Behind a survey drone's fuselage, one piece closes the body and carries the fin with its high tailplane. Datum: thrust line; x forward, z up, in mm.

- Joins two 1.1 mm fuselage shells permanently at x −230: half width 59, z −30 to 93, widest at z 34.
- Tapers to half width 4, z 31 to 42, at x −468.
- The fin has a 1.5 mm wall. Its leading edge meets the crown at x −238, z 93, and its flanks close toward the rear at 4.5° each.
- Behind the crown the fin's foot is at z 72. The fin's rear edge is near x −425.
- The rudder's lower end, at z 74, must swing freely.
- Two servo leads come down from the fin and go forward.
- The tailplane loads it with 50 N at x −430, z 269.
- Ten are built a year.

This is a hollow, tapering body with a slim fin root growing out of it. Powder-printed PA12 makes both together, and mass this far aft must stay low, so the main wall is 1.1 mm. The last 25 mm is solid.

An 11 mm spigot with a 1.5 mm wall enters the fuselage shells and gives the adhesive a long lap. The tail load bends this joint with 50 N × 200 mm = 10 N m, which is below 1 MPa in the spigot.

At the top a 1.5 mm lip stands 7 mm into the fin, with 0.1 mm for adhesive, and locates it sideways. The inside of the lip is open to the cone, so the servo leads drop straight through. Behind the fin, the stub carries on at z 72 and leaves 2 mm under the rudder.

The part in CadQuery (millimetres):

```python
"""Tail cone."""

import math
import cadquery as cq

BOND = 0.1  # glue line
HULL = [  # station, half width, keel, widest line, crown
    (-468, 4, 31, 37, 42), (-420, 17, 16, 37, 54), (-350, 34, -2, 36, 70), (-290, 47, -17, 35, 83),
    (-225, 60, -31, 34, 94), (-140, 75, -47, 33, 107), (-50, 87, -61, 32, 117), (60, 96, -72, 31, 125),
    (170, 99, -77, 29, 126), (270, 98, -79, 26, 123), (360, 93, -78, 22, 114), (445, 84, -75, 18, 98),
    (520, 73, -69, 12, 81), (590, 58, -57, 6, 62), (620, 49, -48, 3, 50), (644, 39, -39, 0, 39)]
FULLNESS = 2.35  # of the upper half of a section; 2 is an ellipse
TAIL_END = HULL[0][0]
TAIL_SEAM = -230
NOSE_END = HULL[-1][0]
SHELL_WALL = 1.1
TAIL_WALL = 1.1
LINING = SHELL_WALL + 0.15  # outside of the hull to what is bonded into it
TAIL_SPIGOT = 11
FIN_ROOT, FIN_TOP = (-238, 93), (-321, 262)  # leading edge
FIN_TE, FIN_SHOULDER, FIN_TAPER = -481, -350, 4.5
RUDDER_X, RUDDER_TOP, RUDDER_L = -425, 243, 169
FIN_FOOT = RUDDER_TOP - RUDDER_L - 2
FIN_LIP = 7
FIN_POST = 2.5
FIN_WALL = 1.5
WEDGE_TE = 1.0


def rad(angle):
    return math.radians(angle)


def polar(r, angle):
    return r * math.cos(rad(angle)), r * math.sin(rad(angle))


def block(xs, ys, zs):
    """A box between two values on each axis."""
    (x0, x1), (y0, y1), (z0, z1) = sorted(xs), sorted(ys), sorted(zs)
    return cq.Workplane("XY").box(x1 - x0, y1 - y0, z1 - z0, centered=False).translate((x0, y0, z0))


def hull_row(x):
    """Half width, keel, widest line and crown at a station, on a fair curve through HULL."""
    k = min(max(sum(r[0] <= x for r in HULL) - 1, 0), len(HULL) - 2)
    step = HULL[k + 1][0] - HULL[k][0]
    t = (x - HULL[k][0]) / step

    def slope(i, j):
        a, b = HULL[max(i - 1, 0)], HULL[min(i + 1, len(HULL) - 1)]
        return (b[j] - a[j]) / (b[0] - a[0]) * step

    return [(1 - t) ** 2 * ((1 + 2 * t) * HULL[k][j] + t * slope(k, j)) + t * t * ((3 - 2 * t) * HULL[k + 1][j] + (t - 1) * slope(k + 1, j)) for j in (1, 2, 3, 4)]


def hull_sizes(x, inset=0.0):
    """The same, inset square to the skin, with the fullness, which fades to a circle at the motor."""
    (width, keel, mid, crown), ahead = hull_row(x), hull_row(x + 1)
    width, keel, crown = (v + way * inset * math.hypot(1, w - v) for v, w, way in ((width, ahead[0], -1), (keel, ahead[1], 1), (crown, ahead[3], -1)))
    return width, keel, mid, crown, 2 + (FULLNESS - 2) * math.tanh(max(NOSE_END - x, 0) / 60)


def half_outline(x, inset, side):
    """One side of a section, from keel to crown."""
    width, keel, mid, crown, n = hull_sizes(x, inset)
    points = []
    for k in range(13):
        c, s = polar(1, 15 * k - 90)
        r = (abs(c) ** n + abs(s) ** n) ** (-1 / n) if s > 0 else 1
        points.append(cq.Vector(x, side * width * c * r * (0 < k < 12), mid + s * r * (crown - mid if s > 0 else mid - keel)))
    ways = [cq.Vector(0, way * side * width * math.pi / 12, 0) for way in (1, -1)]
    return cq.Edge.makeSpline(points, tangents=ways, parameters=list(range(13)), scale=False)


def stations(aft, front, step=30):
    count = max(round((front - aft) / step), 2)
    return [aft + (front - aft) * k / count for k in range(count + 1)]


def hull(aft, front, inset=0.0):
    """The solid fuselage between two stations."""
    sections = [cq.Wire.assembleEdges([half_outline(x, inset, side) for side in (1, -1)]) for x in stations(aft, front)]
    return cq.Workplane(obj=cq.Solid.makeLoft(sections))


def fin_half(x):
    return WEDGE_TE / 2 + (x - FIN_TE) * math.tan(rad(FIN_TAPER))


def fin(inset, aft, low, high):
    """The solid fin between two heights: flat flanks, and a rounded, swept nose."""
    rims = []
    for z in (low, FIN_ROOT[1], high):
        nose = FIN_ROOT[0] + (FIN_TOP[0] - FIN_ROOT[0]) * max(z - FIN_ROOT[1], 0) / (FIN_TOP[1] - FIN_ROOT[1]) - 1.3 * inset
        hip = (FIN_SHOULDER + nose) / 2
        at = lambda x, side, part=1.0: cq.Vector(x, side * (fin_half(x) - inset) * part, z)
        edges = [cq.Edge.makeLine(at(aft, -1), at(aft, 1))]
        for side in (1, -1):
            edges += [cq.Edge.makeLine(at(aft, side), at(FIN_SHOULDER, side)),
                      cq.Edge.makeBezier([at(FIN_SHOULDER, side), at(hip, side), at(nose, side, 0.45), at(nose, side, 0)])]
        rims.append(cq.Wire.assembleEdges(edges))
    return cq.Workplane(obj=cq.Solid.makeLoft(rims, True))


def under_fin(rise=0.0):
    """The room that the tail cone takes, up to its seam with the fin."""
    return hull(TAIL_END, TAIL_SEAM, -rise).union(block((TAIL_END - 1, TAIL_SEAM - 20), (-14, 14), (HULL[0][2], FIN_FOOT + rise)))


lip, post = FIN_WALL + BOND, RUDDER_X + FIN_POST
cone = (
    hull(TAIL_END, TAIL_SEAM)
    .union(hull(TAIL_SEAM, TAIL_SEAM + TAIL_SPIGOT, LINING))
    .union(fin(0, TAIL_END, HULL[0][3], FIN_TOP[1]).intersect(block((TAIL_END, TAIL_SEAM), (-20, 20), (0, FIN_FOOT))))
    .union(fin(lip, post + BOND, 50, FIN_TOP[1]).intersect(under_fin(FIN_LIP)))  # the fin is bonded over this lip
    .cut(hull(TAIL_END + 25, TAIL_SEAM - 4, TAIL_WALL))
    .cut(hull(TAIL_SEAM - 4, TAIL_SEAM + TAIL_SPIGOT + 1, LINING + 1.5))
    .cut(fin(lip + 1.5, post + BOND + 1.5, 42, FIN_TOP[1]))
)

result = cone
```
